This piece is the middle of the pressure housing of an underwater gripper, and joins a front housing to a rear cap whose end faces stand 46.1 mm apart. Measured inward from its face, each of those has a smooth 37 mm bore for sealing to 6.4 mm, an M36 × 0.75 thread to 9.6 mm and a floor at 10.8 mm; both are 40 mm outside, and a motor block of 32.8 mm diameter must slide through the middle. The vehicle holds the gripper here in a split clamp of 36 mm bore, 30 mm wide, in seawater at 30 bar from outside, so weight matters; we need 200 a year.

Outside pressure, a 36 mm clamp and a 32.8 mm block leave little room for the wall. I bore it 33 mm, which gives 1.5 mm at the waist and 2 × 3 × 18²/(18² − 16.5²) = 38 MPa of hoop stress. That is low for 6061-T6, and steel would triple the weight. It is turned from bar and anodised.

Each end is a 10 mm spigot, 0.8 mm short of the socket's floor, so the 40 mm shoulders meet the neighbours' faces first. The 36.95 mm land carries two grooves, 2 mm wide and 34.7 mm at the floor, for 1.5 mm O-rings at 23% squeeze. The wall under them is 0.85 mm and sees 63 MPa, still comfortable. The thread comes last, on the dry side of the seals.

Between the shoulders the waist runs straight for 35 mm, so the clamp seats fully. Cones with blended corners lead up to a short 40 mm ring at each end.

The model, in CadQuery:

```python
"""Tube. z = 0 is the end of the front spigot, and z runs toward the rear cap: the front housing's face is at z = 10 and the cap's at z = 56.1.
TUBE_X and CAP_X are the same two faces, as stations along the whole gripper."""

import cadquery as cq

BODY_D = 40
SEAM = 0.25  # chamfer on each side of a housing joint
PLAY = 0.05  # on a diameter or width that slides
TUBE_X = 38.6
CAP_X = 84.7
WAIST_D, RING_L, CONE_L = 36, 2, 2.4
RING_R = 1.5
WAIST_R = 3
TUBE_BORE = 33
JOINT_D = 37
JOINT_THREAD = 36
SPIGOT_L = 10
SPIGOT_LAND = 6.2
SPIGOT_RELIEF = 1.1
GROOVE_W = 2
GROOVE_D = 34.7
GROOVES = (0.6, 3.4)


def corners(section):
    """The section as (radius, z), with its chamfers cut."""
    start = section[0][1]
    plain = [cq.Vector(p[0] / 2, p[1] - start) for p in section]
    points = []
    for k, p in enumerate(section):
        if len(p) == 2:
            points.append(plain[k])
        else:
            points += [plain[k] + (plain[n % len(plain)] - plain[k]).normalized() * p[2] for n in (k - 1, k + 1)]
    return [(p.x, p.y) for p in points]


def spigot(shoulder, way):
    """An end of the tube, from the waist outward: cone, ring, two O-ring grooves, relief, thread."""
    land = JOINT_D - PLAY
    steps = [(WAIST_D, -RING_L - CONE_L), (BODY_D, -RING_L), (BODY_D, 0, SEAM), (land, 0)]
    for groove in GROOVES:
        steps += [(land, groove), (GROOVE_D, groove), (GROOVE_D, groove + GROOVE_W), (land, groove + GROOVE_W)]
    steps += [(land, SPIGOT_LAND), (JOINT_THREAD - 1, SPIGOT_LAND), (JOINT_THREAD - 1, SPIGOT_LAND + SPIGOT_RELIEF), (JOINT_THREAD, SPIGOT_LAND + SPIGOT_RELIEF), (JOINT_THREAD, SPIGOT_L, 0.5), (TUBE_BORE, SPIGOT_L, 0.2)]
    return [(p[0], shoulder + way * p[1], *p[2:]) for p in steps]


TUBE = [*spigot(TUBE_X, -1)[::-1], *spigot(CAP_X, 1)]
TUBE_BLENDS = [(BODY_D, TUBE_X + RING_L, RING_R), (WAIST_D, TUBE_X + RING_L + CONE_L, WAIST_R), (WAIST_D, CAP_X - RING_L - CONE_L, WAIST_R), (BODY_D, CAP_X - RING_L, RING_R)]  # diameter, station, radius


def rim(part, d, z):
    """The round edge of that diameter at that height."""
    return part.edges("%CIRCLE").filter(lambda edge: abs(2 * edge.radius() - d) + abs(edge.Center().z - z) < 0.01)


tube = cq.Workplane("XZ").polyline(corners(TUBE)).close().revolve(360, (0, 0), (0, 1))
for d, x, radius in TUBE_BLENDS:
    tube = rim(tube, d, x - TUBE_X + SPIGOT_L).fillet(radius)

result = tube
```
